Background: a camera head has a sealed middle body that holds its drives. A camera pod of about 2 kg hangs on each side, on a common tilt shaft. This part is the wall of that body.

Datum: the body's lower end face, on its vertical centre line; x across, y lengthwise.
- Base and cover close the ends, 146 mm apart, each on a gasket with M4 screws at (±52, ±81).
- Tilt axis: along x, 89 mm up. Each side takes a bearing cartridge with a 44 mm barrel, a 76 x 4 mm flange and six M4 screws on a 64 mm circle. At -x, every second screw goes on into a drive bracket inside, which is shifted by up to 0.3 mm in height to set its gear mesh. The flanges locate the bearings, between which the tilt shaft has 0.2 mm of end play.
- The pods' inner faces turn at x = ±65.
- Inside, 42 mm square motors reach 71 mm from the centre along y, and their 26 mm encoders 81 mm.
- Tilt torque: 6 N m at the peak.
- Rain, IP55.
- 150 a year.

The section is the same from end to end, so I have it extruded in 6063 and saw off 146 mm lengths. Milling the same box from solid would turn most of the block into chips, and a welded one would need all its faces trued.

Outside it measures 120 x 178 mm. With the 4 mm cartridge flanges on, that leaves 1 mm to each pod. The side walls are 5 mm thick because they carry the cartridges: an M4 thread gets seven turns there. The end walls carry nothing and are 3.5. Inside, 171 mm of length clears the encoders.

Each corner is solid along its whole length. It's drilled 3.3 mm wide and 17 mm deep from each end, and tapped M4, 14 mm deep, so base and cover need no separate bosses. An extruded port would save the drilling, but it would be a closed 3.3 mm hole, and a core pin that thin won't last in a die for a section this wide.

Both 44 mm seats are bored in one pass through the two walls, which keeps the tilt bearings in line. Their distance and squareness come from the side faces, on which the flanges sit. As extruded, the width can be half a millimetre out, and with 0.2 mm of end play a narrow body would pinch the bearings. So the section is extruded 121 mm wide, with 5.5 mm side walls, and both sides are milled to 120 ± 0.05 mm before the seats are bored. At -x, three of the six holes are plain, for the screws that reach the bracket. The body is powder coated, with its seats masked, and a 78 mm circle round each, where the flange sits: 0.08 mm of powder under both flanges would add 0.16 mm to the end play.

CAD program (CadQuery, mm):

```python
"""Head housing. Its lower end face is at z = 9, not at z = 0."""

import cadquery as cq


def corners(x, y):
    return [(x, y), (-x, y), (-x, -y), (x, -y)]


HEAD_W = 120
HEAD_L = 178
HEAD_H = 162
HEAD_R = 9
TILT_Z = 98
RIM_T = 8
SEAL_GAP = 1
SIDE_WALL, END_WALL, HEAD_PORTS, PORT_DEPTH = 5, 3.5, corners(52, 81), 14
TOP_T = 6
CARTRIDGE_D = 44
SCREW_R, DRIVE_START, FLANGE_START = 32, 0, 60  # round the tilt axis: those that at -x go on into the drive bracket, and those between them
WALL_X = HEAD_W / 2 - SIDE_WALL
CLEAR = {2: 2.4, 3: 3.4, 4: 4.5, 5: 5.5, 6: 6.6, 8: 9}  # ISO 273, medium


def head_inside(z0, z1):
    """The inside of an extrusion whose corners are solid, to be drilled for screws."""
    half_l = HEAD_L / 2 - END_WALL
    x, y = HEAD_PORTS[0][0] - 5, HEAD_PORTS[0][1] - 5
    return (
        cq.Workplane("XY", origin=(0, 0, z0))
        .rect(2 * WALL_X, 2 * y)
        .extrude(z1 - z0)
        .union(cq.Workplane("XY", origin=(0, 0, z0)).rect(2 * x, 2 * half_l).extrude(z1 - z0))
        .edges("|Z")
        .filter(lambda e: abs(e.Center().x) > x + 1 or abs(e.Center().y) > y + 1)
        .fillet(1.2)
        .edges("|Z")
        .filter(lambda e: abs(e.Center().x) < x + 1 and abs(e.Center().y) < y + 1)
        .fillet(5)
    )


def tilt_place(side, x=0):
    """On the tilt axis, z pointing to that side and x up."""
    return cq.Workplane(cq.Plane(origin=(side * x, 0, TILT_Z), xDir=(0, 0, 1), normal=(side, 0, 0)))


low, high = RIM_T + SEAL_GAP, HEAD_H - TOP_T - SEAL_GAP

# extruded 121 wide, and milled to HEAD_W
housing = (
    cq.Workplane("XY", origin=(0, 0, low))
    .rect(HEAD_W, HEAD_L)
    .extrude(high - low)
    .edges("|Z")
    .fillet(HEAD_R)
    .cut(head_inside(low, high))
)

# blind: the corners are extruded solid
for z, way in ((high, -1), (low, 1)):
    end = cq.Workplane("XY", origin=(0, 0, z))
    for d, depth in ((3.3, PORT_DEPTH + 3), (4, PORT_DEPTH)):
        housing = housing.copyWorkplane(end).pushPoints(HEAD_PORTS).circle(d / 2).cutBlind(way * depth)

housing = (
    housing.copyWorkplane(tilt_place(1, HEAD_W / 2))
    .circle(CARTRIDGE_D / 2)
    .cutBlind(-HEAD_W)
    .faces("<X or >X")
    .edges("%CIRCLE")
    .chamfer(0.5)
)

for side, d in ((1, 4), (-1, CLEAR[4] + 0.3)):
    wall = tilt_place(side, HEAD_W / 2)
    housing = (
        housing.copyWorkplane(wall)
        .polarArray(SCREW_R, FLANGE_START, 360, 3)
        .circle(4 / 2)
        .cutBlind(-SIDE_WALL)
        .copyWorkplane(wall)
        .polarArray(SCREW_R, DRIVE_START, 360, 3)
        .circle(d / 2)
        .cutBlind(-SIDE_WALL)
    )

result = housing
```
